Between two equal spur gears in a robot's hand a third must pass the drive on and keep both turning the same way.
- The neighbours have 26 teeth, module 2, 20° pressure angle, and are 12 mm wide. Their centres lie 52 mm to each side of this gear's centre, on one line.
- It turns on a ball bearing 12 × 28 × 8 on a fixed pin. Measured from the gears' common rear face, the bearing lies from 2 to 10 mm.
- Torque passed: up to 21 N m, reversing. Speed up to 3,850 rpm.
- Oil bath, up to 55 °C around the arm.
- The train should run free, with little backlash.
- 800 a year.

A 52 mm centre distance at module 2 gives 26 teeth, like the neighbours. The tooth force is 21 N m / 26 mm = 0.8 kN. Over 12 mm of width that bends a tooth at about 800 / (12 × 2 × 0.35) = 95 MPa, and an idler's teeth are bent both ways each turn. Case-hardened 16MnCr5 at 59 HRC carries this and resists wear.

The blank is turned from bar, the teeth are hobbed, and the bore is ground after hardening. Teeth are cut 0.1 mm thin, so the train still turns after the quench. They are then honed, which takes 0.04 mm more.

Both meshes push the gear the same way, 1.6 kN together, straight into the bearing in its middle. The bore is 27.99 mm, a light press on the outer ring, and ends at a lip of 24 mm that locates it. Between the tooth roots and the bore 9.5 mm of steel remain.

CAD program (CadQuery, mm):

```python
"""Idler gear. Its rear face lies at z = -102, its front face at z = -90."""

import math
import cadquery as cq

EDGE = 0.5
BALL_GRIP = 0.01


def polar(r, degrees):
    return r * math.cos(math.radians(degrees)), r * math.sin(math.radians(degrees))


BACKLASH = 0.05  # of the module, off each gear: the pairs run free after the quench. Honing takes 0.02 more
TRANSFER_GEAR = (2, 26, -102, -90)  # module, count, z0, z1
CROSS_BEARING = (28, 12, 8)


def half_tooth(count, shift, r):
    """Half the angle that a 20 degree involute tooth takes up at radius r, in modules."""
    pressure, base = math.radians(20), count / 2 * math.cos(math.radians(20))
    here = math.acos(min(base / r, 1))
    return math.degrees((math.pi / 2 + 2 * shift * math.tan(pressure) - BACKLASH) / count + math.tan(pressure) - pressure - math.tan(here) + here)


def toothed(module, count, z0, shift=0):
    """The outline of a spur gear at its rear face, with a tooth on +x."""
    root, tip = count / 2 - 1.25 + shift, count / 2 + 1 + shift
    start = max(count / 2 * math.cos(math.radians(20)), root)
    step = 360 / count

    def at(k, r, side):
        return polar(r * module, k * step + side * half_tooth(count, shift, r))

    outline = cq.Workplane("XY", origin=(0, 0, z0)).moveTo(*at(0, root, -1))
    for k in range(count):
        if start > root:
            outline = outline.lineTo(*at(k, start, -1))
        outline = (
            outline.threePointArc(at(k, (start + tip) / 2, -1), at(k, tip, -1))
            .threePointArc(at(k, tip, 0), at(k, tip, 1))
            .threePointArc(at(k, (start + tip) / 2, 1), at(k, start, 1))
        )
        if start > root:
            outline = outline.lineTo(*at(k, root, 1))
        outline = outline.threePointArc(at(k + 0.5, root, 0), at(k + 1, root, -1))
    return outline.close()


module, count, z0, z1 = TRANSFER_GEAR
seat = (CROSS_BEARING[0] - BALL_GRIP) / 2
lip = 24 / 2
shoulder = z1 - 2

bore = (
    cq.Workplane("XZ")
    .polyline([
        (0, z0),
        (seat + EDGE, z0),
        (seat, z0 + EDGE),
        (seat, shoulder),
        (lip + EDGE, shoulder),
        (lip, shoulder + EDGE),
        (lip, z1 - EDGE),
        (lip + EDGE, z1),
        (0, z1),
    ])
    .close()
    .revolve(360, (0, 0, 0), (0, 1, 0))
)

result = toothed(module, count, z0).extrude(z1 - z0).cut(bore)
```
